An air cylinder pushes on a steel lever through a rod end that stands off to the lever's side, and this piece fills the gap between them. An M6 bolt runs through lever, piece and ball. The ball's centre lies 17 mm from the lever's face; the ball is 9 mm wide, with flat faces about 9 mm across. The rod end's body round it is 18 mm across and 6.75 mm wide, and has to tilt a little. The cylinder pushes with 121 N across the bolt. It works in a wet bottling hall; make 20 a year.

121 N acting 17 mm from the lever is 2.1 N m, which an M6 bolt alone would take at about 190 MPa in its thread. A stiff sleeve clamped between lever and ball takes over that bending: at 12 mm outside and 6.4 mm inside it has 156 mm³, so 13 MPa.

The length follows from the joint: 17 mm less half the ball, 12.5 mm. The diameter is the real choice. 12 mm covers the ball's flat face and gives a broad foot on the lever, and the 0.5 mm chamfers keep the rim away from the tilting body.

It is turned and drilled from 303 bar, parted off, then faced to length, because the two ends must be parallel for the bolt to clamp squarely.

The model, in build123d:

```python
"""Spacer."""

from build123d import *

BEAM_L = 990
PLATE_T = 5
BUSH_FLANGE_T = 1
COLLAR_T = 2
LEAD_IN = 0.5
SHORT_LEVER_X = BEAM_L / 2 + COLLAR_T + BUSH_FLANGE_T  # inner faces
LONG_LEVER_X = SHORT_LEVER_X + PLATE_T + BUSH_FLANGE_T
EYE_W = 12
BALL_W = 9
PIN_HEX_L = 5
CYLINDER_X = SHORT_LEVER_X - PIN_HEX_L - EYE_W / 2
SPACER_D, SPACER_BORE, SPACER_L = 12, 6.4, LONG_LEVER_X - CYLINDER_X - BALL_W / 2
UP = (Align.CENTER, Align.CENTER, Align.MIN)

with BuildPart() as ring:
    Cylinder(SPACER_D / 2, SPACER_L, align=UP)
    chamfer(ring.edges().filter_by(GeomType.CIRCLE), LEAD_IN)
    Hole(SPACER_BORE / 2)

result = ring.part
```
